Design the sealing ring between the ball and the end cover of a vacuum valve; 2,000 are needed a year. The datum is the cover's flat inner face.

- The ball is 63.5 ± 0.015 mm, polished, with its centre 28.75 ± 0.01 mm from the datum.
- The cavity round the ring is 65 mm across. The cover's port is 38.1 mm and must stay clear.
- An O-ring of 2.62 mm cord and 63.17 mm bore lies against the cover, in a counterbore 2 mm deep. It also has to seal on this ring's outside.
- The ring must press on the ball from -26 to 150 °C and after months at rest, with no shims or adjustment.
- Two rings together may take no more than about 20 N m to turn the ball.
- One atmosphere acts across it. Nothing may be greased where it touches the ball.

Running dry on steel at low torque calls for PTFE, turned from tube. PTFE creeps, so the ring has to act as a spring.

I make it 0.3 mm too thick: its spherical face is centred 29.05 mm from the cover. Squeezed solid, the contact band of some 930 mm² would yield at about 10 MPa, and two rings would take about 42 N m at a friction of 0.08. So the back is hollowed by 0.8 mm toward the bore and only a 2.5 mm outer land bears on the cover. The ring then flexes onto the ball. Its torque in the cold is to be tested.

Its outside is 64.65 mm. The remaining 0.35 mm lets it spread, after which the cavity's wall stops it growing away from the ball.

The rim is a plain cylinder 4 mm high, because a notch would lead gas past the O-ring. Above it, a 4.5 mm chamfer takes off the corner. The 38.5 mm bore clears the port. Height over a master ball is held to ±0.03 mm.

The model, in build123d:

```python
"""Seat. Its hollow back bears on the cap with the outer land alone, so that the ring can flex. The body O-ring seals on its rim."""

from build123d import *

BODY_L = 57.5
CAVITY_D = 65
BALL_D = 63.5
SEAT_D, SEAT_T, SEAT_RELIEF, SEAT_BORE = CAVITY_D - 0.35, 8.5, 4.5, 38.5  # it spreads onto the cavity's wall when fitted
SEAT_LAND, SEAT_DISH = 2.5, 0.8  # the back's land and hollow
SEAT_PRELOAD = 0.3
SEAT_CENTRE = BODY_L / 2 + SEAT_PRELOAD

with BuildPart() as seat:
    with BuildSketch(Plane.XZ) as section:
        Polygon((SEAT_BORE / 2, SEAT_DISH), (SEAT_D / 2 - SEAT_LAND, 0), (SEAT_D / 2, 0), (SEAT_D / 2, SEAT_T),
                (SEAT_BORE / 2, SEAT_T), align=None)
        chamfer(section.vertices().group_by(Axis.X)[-1].sort_by(Axis.Y)[-1], SEAT_RELIEF)
        with Locations((0, SEAT_CENTRE)):
            Circle(BALL_D / 2, mode=Mode.SUBTRACT)
    revolve(axis=Axis.Z)

result = seat.part
```
